This is the body of a three-jaw chuck on a welding turntable, 300 a year, exposed to spatter. Heights are from the table face.

It rests at 14 mm on a ring, whose 79.94 mm spigot rises 3 mm into it; three M5 screws come up through the ring on a 50 mm radius, 28° round from the table's three M8 threads on the same radius. A scroll, 184 mm outside and 116.15 mm inside, turns about the body between 14.1 and 29.9 mm. Three jaws, midway between the M8 threads, slide 63 mm outward. Closed, each reaches from 1.5 to 102 mm radius. Its foot is 18 mm wide from 26.8 to 37.97 mm, its neck 12 mm wide up to 44.03 mm, and it widens again above. Each jaw grips with up to 1 kN.

Grey iron slides well against steel jaws, and sand casting gives the disc, hub and raised ways from one pattern. Turning and milling then make the fits.

The hub is 116 mm across, so the scroll turns on it with 0.15 mm of play. The scroll's room is 186 mm across, inside a 200 mm rim. The 80 mm bore fits the ring's spigot.

Each T-slot has a 12.06 mm neck and an 18.4 mm foot, with its roof at 38 mm. The general face is at 39 mm, which would leave lips only 1 mm thick. Three guideways therefore rise to 44 mm and make the lips 6 mm thick, while the rest stays thin. All slots are finished in one set-up.

M8 screws pass down through counterbores 8 mm deep, so their heads lie level with the face. Three blind M5 threads underneath, 10 mm deep, take the ring's screws.

The model, in CadQuery:

```python
"""Chuck body."""

import cadquery as cq

PITCH = {3: 0.5, 4: 0.7, 5: 0.8, 6: 1, 8: 1.25, 10: 1.5}  # ISO 261 coarse
CLEAR = {3: 3.4, 4: 4.5, 5: 5.5, 6: 6.6, 8: 9, 10: 11}  # ISO 273 medium
COUNTERBORE = {4: 8, 5: 10, 6: 11, 8: 14}
CHUCK_D = 200
CHUCK_BORE = 80
CHUCK_SCREW_R = 50
CHUCK_SCREW_ANGLE = 60
HUB_Z, RIM_Z, FACE_Z, WAY_Z, WAY_W, WAY_FOOT = 14, 18, 39, 44, 44, 47
HUB_D = 116
RECESS_D = 186
RECESS_Z = 30
T_FLOOR = 26.5
T_ROOF = 38
RETAINER_SCREW_ANGLE = 88
JAW_W = 18
JAW_NECK = 12
JAW_PLAY = 0.06


def core_depth(d, depth):
    """How deep a blind thread's core hole goes."""
    return depth + 1.5 * PITCH[d] + 0.1


def disc(d, low, high):
    return cq.Workplane("XY", origin=(0, 0, low)).circle(d / 2).extrude(high - low)


CHUCK_SEAT = FACE_Z - 8
RETAINER_THREAD = 10
T_NECK, T_WIDE = JAW_NECK + JAW_PLAY, JAW_W + 0.4


def guideway():
    half = [
        (WAY_FOOT / 2 + 4, FACE_Z - 1),
        (WAY_FOOT / 2 + 4, FACE_Z),
        (WAY_FOOT / 2, FACE_Z),
        (WAY_W / 2, WAY_Z),
    ]
    y = WAY_FOOT / 2 + 1
    return (
        cq.Workplane("YZ", origin=(20, 0, 0))
        .polyline(half + [(-y, z) for y, z in half[::-1]])
        .close()
        .extrude(CHUCK_D / 2 + 2 - 20)
        .edges(cq.selectors.BoxSelector((0, -y, FACE_Z - 0.3), (CHUCK_D, y, FACE_Z + 0.3)))
        .fillet(2)
    )


def jaw_slot():
    start = cq.Workplane("XY", origin=(20, 0, T_FLOOR))
    neck = start.box(CHUCK_D - 20, T_NECK, WAY_Z - T_FLOOR, centered=(False, True, False))
    wide = start.box(CHUCK_D - 20, T_WIDE, T_ROOF - T_FLOOR, centered=(False, True, False))
    return neck.union(wide)


way = guideway()
slot = jaw_slot()

body = disc(CHUCK_D + 2, RIM_Z, FACE_Z)
for i in range(3):
    body = body.union(way.rotate((0, 0, 0), (0, 0, 1), 120 * i))
body = body.intersect(disc(CHUCK_D, 0, WAY_Z))
body = body.cut(disc(RECESS_D, RIM_Z, RECESS_Z))  # the scroll's room
body = body.union(disc(HUB_D, HUB_Z, RECESS_Z))
body = body.cut(disc(CHUCK_BORE, 0, WAY_Z + 1))
for i in range(3):
    body = body.cut(slot.rotate((0, 0, 0), (0, 0, 1), 120 * i))

body = (
    body.copyWorkplane(cq.Workplane("XY", origin=(0, 0, FACE_Z)))
    .polarArray(CHUCK_SCREW_R, CHUCK_SCREW_ANGLE, 360, 3)
    .cboreHole(CLEAR[8], COUNTERBORE[8], FACE_Z - CHUCK_SEAT)
)
for d, depth in (
    (5, RETAINER_THREAD),
    (round(5 - PITCH[5] + 0.01, 1), core_depth(5, RETAINER_THREAD)),
):
    body = body.cut(
        cq.Workplane("XY", origin=(0, 0, HUB_Z))
        .polarArray(CHUCK_SCREW_R, RETAINER_SCREW_ANGLE, 360, 3)
        .circle(d / 2)
        .extrude(depth)
    )

result = body
```
